Hard core of a robot thumb's last segment.

Datum: the tip's pivot axis, along x; z toward the end of the thumb, −y toward the gripping side.
- Thumb segment: a lug 6 mm wide, rounded at 3 mm radius about the pivot.
- Link that bends the tip: 2.5 mm thick, with an eye of 2.3 mm radius, pinned at y = −11.4, z = 1.2.
- Both pivots are stepped rivets fixed in this part: 2.48 mm shank, 1.98 mm tail, 11.5 mm under the head. The shoulder is 8.9 mm from the head.
- The tip turns 44° toward the gripping side. The thumb's sleeve ends at z = −5.6.
- A soft silicone pad is moulded over the gripping side and the end, which are primed for it; the back stays hard.
- Load: 10 N on the pad at z = 15.5, along y.
- Indoor use, 1,000 a year.

The load is small: 10 N × 15.5 mm = 155 N·mm about the pivot, which the link balances with 14 N when open and about 20 N at full bend. What matters is a light part with a curved back, a fork and a hold for the rubber, so I mould it in glass-filled nylon and ream the pivots in a jig.

Two cheeks, 11.5 mm over their outsides and 6.3 mm apart, straddle lug and link. They are 2.3 to 2.6 mm thick and taper 0.7° from the parting plane. Each pivot has a 2.5 mm hole in one cheek and 2 mm in the other, so the rivet's shoulder rests on the far cheek and the fork cannot be squeezed shut.

The gap's roof stays about 0.8 mm above the lug through the whole turn.

Forward of the hard back stands a spine, 3.3 mm wide at the parting plane and 2.9 mm at its front. It reaches into the pad and supports the rubber close behind the contact. As it thins forward it has no undercut, so the rubber is held by the primer alone.

The part in CadQuery (millimetres):

```python
"""Thumb tip."""

import math
import cadquery as cq

TIP_PIVOT, TIP_PIN = (4.4, 73), (-7, 74.2)
BIG_PIN = 2.5  # nominal size of both rivets of this part
TAIL = 2  # a shouldered pivot's thin end
LEAD_IN = 0.3
FAR = 150
EAR_R = 3
LUG_WIDTH, ROOT_TOP = 3.2, 6.4
THUMB_ROWS = [(0, 7.3, -14.4, 3.6, 0), (5, 7.3, -15, 2.9, 0), (10, 7, -14.7, 1.9, -0.9), (15.5, 6.5, -13.2, 1.1, -1.7),
              (20.5, 5.5, -10.6, 1, -1.6), (23.8, 4.1, -7.6, 0.5, -1.4), (25.4, 2.2, -4.8, -0.7, -1.3), (25.9, 0.8, -3.3, -1.8, -1.3)]
THUMB_CHEEKS = (11.5, 6.3)
THUMB_HEEL, HEEL_BEVEL = (-11.7, 4.55), 45  # from this edge the pad's heel is bevelled, clear of the sleeve's rim when the thumb is bent
SPINE_COVER = 2.6  # the rubber before a tip's spine


def side_view(half):
    """A (y, z) workplane at x = -half."""
    return cq.Workplane("YZ", origin=(-half, 0, 0))


def band(half, *eyes):
    """What a belt round these circles (y, z, radius) encloses, anticlockwise, from x = -half to half; a negative radius is a hollow corner, 0 a sharp one."""
    runs = []
    for (u0, v0, r0), (u1, v1, r1) in zip(eyes, eyes[1:] + eyes[:1]):
        way = math.atan2(v1 - v0, u1 - u0) + math.asin((r0 - r1) / math.hypot(u1 - u0, v1 - v0))
        u, v = math.sin(way), -math.cos(way)
        runs.append(((u0 + u * r0, v0 + v * r0), (u1 + u * r1, v1 + v * r1)))
    belt = side_view(half).moveTo(*runs[0][0])
    for (_, end), (following, _) in zip(runs, runs[1:] + runs[:1]):
        belt = belt.lineTo(*end)
        if math.dist(following, end) > 1e-6:
            belt = belt.tangentArcPoint(following, relative=False)
    return belt.close().extrude(2 * half)


def slope(degrees):
    return math.tan(math.radians(degrees))


def blend(rows, knots, at):
    """The row at a place between the given ones, on curves that never overshoot them."""
    rates = [[(v - u) / (k1 - k0) for u, v in zip(a, b)] for a, b, k0, k1 in zip(rows, rows[1:], knots, knots[1:])]
    slopes = [rates[0], *([2 * p * q / (p + q) if p * q > 0 else 0 for p, q in zip(a, b)] for a, b in zip(rates, rates[1:])), rates[-1]]
    k = sum(at > knot for knot in knots[1:-1])
    h = knots[k + 1] - knots[k]
    t = (at - knots[k]) / h
    return [(1 + 2 * t) * (1 - t) ** 2 * a + t * (1 - t) ** 2 * h * p + t * t * (3 - 2 * t) * b + t * t * (t - 1) * h * q
            for a, b, p, q in zip(rows[k], rows[k + 1], slopes[k], slopes[k + 1])]


def oval(a, b, fullness, degrees):
    """A point of a superellipse."""
    c, s = math.cos(math.radians(degrees)), math.sin(math.radians(degrees))
    r = (abs(c) ** fullness + abs(s) ** fullness) ** (-1 / fullness)
    return a * r * c, b * r * s


def lofted(point, stations, count=24, seam=90):
    """A smooth solid through the closed sections point(station, degrees)."""
    rings = [[point(s, seam + 360 * k / count) for k in range(count)] for s in stations]
    wires = [cq.Wire.assembleEdges([cq.Edge.makeSpline(ring, periodic=True, parameters=list(range(count + 1)))]) for ring in rings]
    return cq.Workplane(obj=cq.Solid.makeLoft(wires))


def steps(low, high, count):
    return [low + (high - low) * k / count for k in range(count + 1)]


def tip_point(rows, share, degrees):
    knots = [0]
    for a, b in zip(rows, rows[1:]):
        knots.append(knots[-1] + math.hypot(b[0] - a[0], 2 * (b[1] - a[1])))
    z, half, front, back, _ = blend(rows, knots, share * knots[-1])
    x, y = oval(half, (back - front) / 2, 3.6 * (1 - share) + 2 * share, degrees)
    return cq.Vector(x, y + (front + back) / 2, z)


def tip_body(rows):
    return lofted(lambda s, a: tip_point(rows, s, a), steps(0, 1, 18), 20, 72)


def behind_seam(rows):
    """The glossy back's side of a tip."""
    seam = [(row[4], row[0]) for row in rows[2:-2]]
    end = (rows[-1][4] + (rows[-1][4] - rows[-3][4]), 2 * rows[-1][0] - rows[-3][0])
    return (
        side_view(FAR)
        .moveTo(0, 5)
        .spline([*seam, end], tangents=[(0, 1), (end[0] - seam[-1][0], end[1] - seam[-1][1])], includeCurrent=True)
        .lineTo(end[0], FAR)
        .lineTo(FAR, FAR)
        .lineTo(FAR, -FAR)
        .lineTo(0, -FAR)
        .close()
        .extrude(2 * FAR)
    )


def wedge(low, high, half, taper=1):
    """A wall from z = low to high that thins both ways from the parting; a gap has a negative taper."""
    side = [(half - 20 * slope(taper), -20), (half, 0), (half - 20 * slope(taper), 20)]
    return (
        cq.Workplane("XY", origin=(0, 0, low))
        .polyline(side + [(-x, y) for x, y in side[::-1]])
        .close()
        .extrude(high - low)
    )


def tip_spine(rows):
    """The rib that carries the rubber."""
    inner = rows[1:5]
    corner = (inner[-1][2] + 3, inner[-1][0])
    return (
        side_view(3)
        .polyline([(inner[0][2] + SPINE_COVER, 5.5), (1, 5.5), *[(row[4] + 0.8, row[0]) for row in inner[1:]], corner,
                   *[(row[2] + SPINE_COVER, row[0]) for row in inner[-2:0:-1]]])
        .close()
        .extrude(6)
        .edges(cq.selectors.NearestToPointSelector((0, *corner)))
        .fillet(1.5)
        .intersect(wedge(-FAR, FAR, LUG_WIDTH / 2 + 0.05))
    )


THUMB_TIP_PIN = (TIP_PIN[0] - TIP_PIVOT[0], TIP_PIN[1] - TIP_PIVOT[1])
THUMB_CEILING = 4.1


def tip_root(rows):
    """Cheeks and spine of an outer segment."""
    ceiling = (
        side_view(FAR)
        .polyline([(-20, -5), (20, -5), (20, THUMB_CEILING), (0, THUMB_CEILING - 0.3), (-20, THUMB_CEILING)])
        .close()
        .extrude(2 * FAR)
    )
    gap = wedge(-5, THUMB_CEILING, THUMB_CHEEKS[1] / 2, -0.7).intersect(ceiling)
    return (
        band(8, (*THUMB_TIP_PIN, EAR_R - 0.2), (0, 0, EAR_R), (0, ROOT_TOP, 0), (-11.6, ROOT_TOP - 0.2, 0))
        .intersect(wedge(-FAR, FAR, THUMB_CHEEKS[0] / 2, 0.7))
        .cut(gap)
        .union(tip_spine(rows))
    )


def above_root():
    """What the skin of a tip covers: it leaves the pins free."""
    y, z = THUMB_HEEL
    bevel = [(y - 20, z + 20 * slope(HEEL_BEVEL), 0), (y, z, 0)]
    return band(FAR, (20, 4.5, 0), (20, 60, 0), (-30, 60, 0), *bevel, (*THUMB_TIP_PIN, -3.3), (-6.3, 2.2, 1.6), (-0.6, 1, -3.3))


def tip_moulding(rows):
    return tip_body(rows).intersect(above_root()).intersect(behind_seam(rows)).union(tip_root(rows))


def rivet_hole(part, at, d, face):
    """Across a fork: a lead-in and the shank's size in the cheek whose outside is at x = face, the tail's size through the other."""
    middle = cq.Workplane("YZ", origin=(0, *at))
    shank = middle.circle(d / 2).extrude(FAR)
    tail = cq.Workplane("YZ", origin=(0, *at)).circle(TAIL / 2).extrude(-FAR)
    lead_in = cq.Solid.makeCone(d / 2 + LEAD_IN, d / 2 - LEAD_IN, 2 * LEAD_IN, cq.Vector(face, *at), cq.Vector(-1, 0, 0))
    return part.cut(shank).cut(tail).cut(cq.Workplane(obj=lead_in))


THUMB_TIP_HOLES = [((0, 0), BIG_PIN, THUMB_CHEEKS[0] / 2), (THUMB_TIP_PIN, BIG_PIN, THUMB_CHEEKS[0] / 2 - 0.1)]

core = tip_moulding(THUMB_ROWS)
for hole in THUMB_TIP_HOLES:
    core = rivet_hole(core, *hole)

result = core
```
